A crawler's rear crossbeam butts against the inner wall of each side frame, and two of these plates inside the frame must lead its end moment into both walls. The walls are 190 mm apart inside. The frame's top has its underside 402 mm above ground and meets the walls in 12 mm inner bends. The beam spans 187 to 317 mm above ground and 240 mm along the frame.

From the beam's front face, the plates' front faces stand at 0 and 192 mm. Track rollers of 62 mm flange radius turn 163 mm above ground, with axles 74 mm ahead of that face and 271 mm behind it. In a loaded turn each beam end brings about 7 kN m, shared by two plates. 240 are needed a year.

Each plate takes 3.5 kN m. I cut it by laser from 12 mm S355, which welds to the frame like the rest. It fills the 190 mm between the walls and hangs from the frame's top down to 190 mm above ground, so it backs almost the whole height of the beam. At 212 mm deep its section modulus is 90 cm³, and the stress is 39 MPa.

The thickness also has to suit the rear roller, whose flange begins 209 mm behind the beam's front face. The second plate ends at 204 mm, so 5 mm are left and it can reach down beside the roller.

The two upper corners are clipped by 16 mm to pass the 12 mm bends. The plate has no holes, as nothing runs through it here.

The part in OpenSCAD (millimetres):

```openscad
// Frame rib. Leads the rear crossbeam's moment into both walls.
// Drawn flat: x runs across the frame from its middle, y up from 306 above ground, and z backward from the plate's front face.

$fn = 96;

PITCH = 135;
SHOE_FACE = 36;
SHOE_T = 8;
GROUSER_H = 23;
TEETH = 21;
PITCH_R = PITCH / 2 / sin(360 / TEETH);
PIN_Z = GROUSER_H + SHOE_T + SHOE_FACE;
AXLE_Z = PIN_Z + PITCH_R;
FRAME_TOP = 412;
FRAME_HALF = 105;
WALL = 10;
INSIDE = FRAME_HALF - WALL;
BULKHEAD_CLIP = 16;
RIB_T = 12;
RIB_BOTTOM = 190;
SPRING_LIFT = 10;  // from the sprocket's axle up to this drawing's origin
SPRING_Z = AXLE_Z + SPRING_LIFT;
thickness = RIB_T;
bottom = RIB_BOTTOM;

module outline() {
    height = FRAME_TOP - WALL - bottom;
    translate([0, bottom - SPRING_Z])
        polygon([
            [-INSIDE, 0],
            [INSIDE, 0],
            [INSIDE, height - BULKHEAD_CLIP],
            [INSIDE - BULKHEAD_CLIP, height],
            [-INSIDE + BULKHEAD_CLIP, height],
            [-INSIDE, height - BULKHEAD_CLIP]
        ]);
}

module plate() {
    linear_extrude(height = thickness)
        outline();
}

plate();
```
